Four bundles of thin leads pass through the wall of an electronics tray in a prosthetic knee, and water must stay out. The window is 37 × 5 mm with 2 mm corners, in a wall 2 mm thick. From its centre, along its length, the bundles lie at -14.6 mm (six wires), -5.6 mm (four), 4 mm (five) and 14.6 mm (six), all AWG 30 or 32. They already have their plugs on when the seal is fitted. The leads move slightly as the knee works. Splashes and sweat can reach the outside, and a technician must be able to remove the seal. 2,500 knees a year have one each.

The plugs are wider than any hole that would seal on the wires, so the seal must open sideways. I cut it from soft silicone sheet by laser, with a round hole for each bundle and a 0.15 mm slit from each hole to the same long edge. The leads are laid in, and the window then presses the slits shut.

The outline is 37.9 × 5.9 mm, 0.45 mm larger than the window all round, which squeezes it by 15% across the short side. At 4 mm thick it stands 1 mm proud on both faces of the wall, so the squeezed silicone bulges there and keeps it in place.

The holes are 1.9 mm for five or six wires and 1.5 mm for four. On bare wires they would press only on the outside of a bundle, and the channels between its wires would let water in through all 4 mm. So before the leads are laid in, each bundle is filled between its wires with neutral-cure silicone, over 8 mm of its length, which leaves 2 mm to spare beyond each face of the seal. A slit piece of PTFE tube, with the same bore as the hole, goes on from the side and shapes the silicone; it peels off once that has set, after about two days. The seal then closes on a solid round and still comes off. A flat shape needs no mould, so a change of wiring costs only a new cutting file and, for a new size of hole, another piece of tube.

CAD program (build123d, mm):

```python
"""Cable seal. Slit to each hole, laid round the four bundles of leads and squeezed into the tray's window"""

import math
from collections import namedtuple
from build123d import *

Bore = namedtuple("Bore", "at way d depth kind pitch drilled lead slope", defaults=("drill", 0, 0, 0, 45))
UP = (0, 0, 1)


def tan(degrees):
    return math.tan(math.radians(degrees))


LOW_SOCKETS = {"EXT": -14.6, "TUBE": -5.6, "MOMENT": 4, "FLEX": 14.6}
SEAL_WINDOW, SEAL_T, SEAL_SLIT, LEAD_HOLE = (18.5, 2.5), 4, 0.15, {"EXT": 1.9, "TUBE": 1.5, "MOMENT": 1.9, "FLEX": 1.9}  # the window's half sizes


def corners(points):
    """The edges round a polygon whose corners (u, v, radius) may be rounded: (start, end) or (start, middle, end)."""
    flat, runs = [Vector(p[0], p[1]) for p in points], []
    for k, p in enumerate(points):
        here = flat[k]
        if len(p) < 3:
            runs.append((here,))
            continue
        a, b = (flat[k - 1] - here).normalized(), (flat[(k + 1) % len(flat)] - here).normalized()
        half = math.acos(a.dot(b)) / 2
        reach, rise = p[2] / math.tan(half), p[2] / math.sin(half) - p[2]
        runs.append((here + a * reach, here + (a + b).normalized() * rise, here + b * reach))
    edges = []
    for run, following in zip(runs, runs[1:] + runs[:1]):
        edges += [run] * (len(run) == 3) + [(run[-1], following[0])] * ((run[-1] - following[0]).length > 1e-6)
    return edges


def sketch_of(plane, edges, grow=0):
    with BuildSketch(plane) as sketch:
        with BuildLine():
            for edge in edges:
                (ThreePointArc if len(edge) == 3 else Line)(*edge)
        make_face()
        if grow:
            offset(amount=grow)
    return sketch.sketch


def outline(plane, points, grow=0):
    return sketch_of(plane, corners(points), grow)


def panel(plane, u0, u1, v0, v1, r=0):
    return outline(plane, [(u, v, r) if r else (u, v) for u, v in ((u0, v0), (u1, v0), (u1, v1), (u0, v1))])


def drill_body(hole):
    """What a hole takes away; drilled and reamed holes and the core holes of small threads end in the drill's point."""
    r, core, depth = hole.d / 2, (hole.d - hole.pitch) / 2, hole.drilled or hole.depth
    point = 0.6 * core * (hole.kind in ("drill", "ream", "tap") and hole.d < 12)
    steps = [(0, 0), *[(r + hole.lead, 0)] * bool(hole.lead), (r, hole.lead / tan(hole.slope)), (r, hole.depth), *[(core, hole.depth), (core, depth)] * bool(hole.drilled), (0, depth + point)]
    section = Face(Wire.make_polygon([(u, 0, v) for u, v in steps]))
    return Plane(hole.at, z_dir=hole.way).location * Solid.revolve(section, 360, Axis.Z)


def machine(*holes):
    """Cuts holes, those that lie apart together."""
    batches = []
    for body in map(drill_body, holes):
        box = body.bounding_box(optimal=False)
        apart = lambda other: any(a > b for a, b in zip((*box.min, *other.min), (*other.max, *box.max)))
        batch = next((b for b in batches if all(apart(other) for _, other in b)), None)
        if batch is None:
            batches.append(batch := [])
        batch.append((body, box))
    for batch in batches:
        add([body for body, _ in batch], mode=Mode.SUBTRACT)


# Each closes on a bundle that is filled with silicone out to the hole's diameter, and has set before it is laid in
SEAL_HOLES = [Bore((x, 0, 0), UP, LEAD_HOLE[name], SEAL_T, "flat") for name, x in LOW_SOCKETS.items()]


def seal_outline(plane, grow=0.45):
    u, v = (half + grow for half in SEAL_WINDOW)
    return panel(plane, -u, u, -v, v, 2 + grow)


with BuildPart() as seal:
    extrude(seal_outline(Plane.XY), SEAL_T, dir=UP)
    machine(*SEAL_HOLES)
    for x in LOW_SOCKETS.values():
        extrude(panel(Plane.XY, x - SEAL_SLIT / 2, x + SEAL_SLIT / 2, 0, 5), SEAL_T, dir=UP, mode=Mode.SUBTRACT)

result = seal.part
```
